Needed: the top of a small robot's welded hull, 120 a year. It carries the brackets of a lifting arm and frames a hatch. Datum: x forward from the rear axle, y from the middle.

- Hull sides: inner faces at y ±80. The rear slope's sheet ends at x −13; the front wall's outer face is at x 216.
- Arm brackets: M4 screws at x 13 and 41, y ±56.7. The brackets' uprights, at y ±32, together pull upward with up to 720 N.
- Two arm leads pass down at (0, 0) in a grommet for a 16 mm hole.
- A lift unit, 141 long and 83 wide, is lowered in between x 64.5 and 205.5.
- A circuit board, 126 wide, hangs from the lid between x 143.5 and 203.5.
- The gasketed cover spans x 53 to 219, y ±79. Its M3 screws are at (58.5, ±46), (95, ±72.5), (138.5, ±72.5) and (211.5, ±72.5).

The bracket pull and the hatch compete for the same plate. The lift unit needs 141 mm of length and the board 126 mm of width, so the hatch is 142 × 132 mm with 6 mm corners. That leaves a rim 14 mm wide at the sides and 13 mm in front for gasket and screws.

Behind the hatch a solid strip of 76 mm takes the brackets. Each side pulls with 360 N at 48 mm from the weld, or 17 N m. Across the lead hole 60 mm of width remains. At 5 mm thickness that gives 70 MPa. The welds anneal the plate for some 25 mm beside them, and there it yields at only 65 MPa or so; the rear weld runs 4 mm from the lead hole. But the 51 mm of width beyond that zone carry the whole moment with 81 MPa, well within the 190 MPa or so at which 5052-H32 yields. At the side welds even a rigid hold makes no more than 12 N m, or 38 MPa across the full 76 mm.

The same 5 mm gives the M4 and M3 screws enough thread without nuts, which would be awkward to hold from the hatch. The plate is laser-cut and welded in, and only then drilled and tapped, so that weld shrinkage doesn't move the holes.

CAD program (CadQuery, mm):

```python
"""Deck."""

import cadquery as cq

HULL_Y = 80
DECK_T = 5
DECK_X = (-12, 219)
HATCH_X, HATCH_Y = (64, 206), 66
COVER_SCREWS = [(x, s * y) for x, y in ((58.5, 46), (95, 72.5)) for s in (-1, 1)]
LID_SCREWS = [(x, s * 72.5) for x in (138.5, 211.5) for s in (-1, 1)]  # they go through lid and cover into the deck
GROMMET_X, GROMMET = 0, (16, 20, 17.6, 2)  # hole, flange, barb, their thickness
PIVOT_X = 27
ARM_Y = 25
CHEEK_T = 3
BRACKET_HOLES = (27, 28)
HUB_Y = ARM_Y + CHEEK_T + 0.5  # end face of the arm's pivot hub, 0.5 outside the arm's side plates
BRACKET_Y = HUB_Y + 1.2
BRACKET_SCREWS = [(PIVOT_X + a * BRACKET_HOLES[1] / 2, s * (BRACKET_Y + BRACKET_HOLES[0])) for s in (-1, 1) for a in (-1, 1)]


def hatch(span):
    return (
        cq.Workplane("XY")
        .center(sum(span) / 2, 0)
        .rect(span[1] - span[0], 2 * HATCH_Y)
        .extrude(DECK_T)
        .edges("|Z")
        .fillet(6)
    )


deck = (
    cq.Workplane("XY")
    .center(sum(DECK_X) / 2, 0)
    .rect(DECK_X[1] - DECK_X[0], 2 * HULL_Y)
    .extrude(DECK_T)
    .cut(hatch(HATCH_X))
)
deck = deck.cut(cq.Workplane("XY").center(GROMMET_X, 0).circle(GROMMET[0] / 2).extrude(DECK_T))
for m, places in ((3, COVER_SCREWS + LID_SCREWS), (4, BRACKET_SCREWS)):
    deck = deck.cut(cq.Workplane("XY").pushPoints(places).circle(m / 2).extrude(DECK_T))

result = deck
```
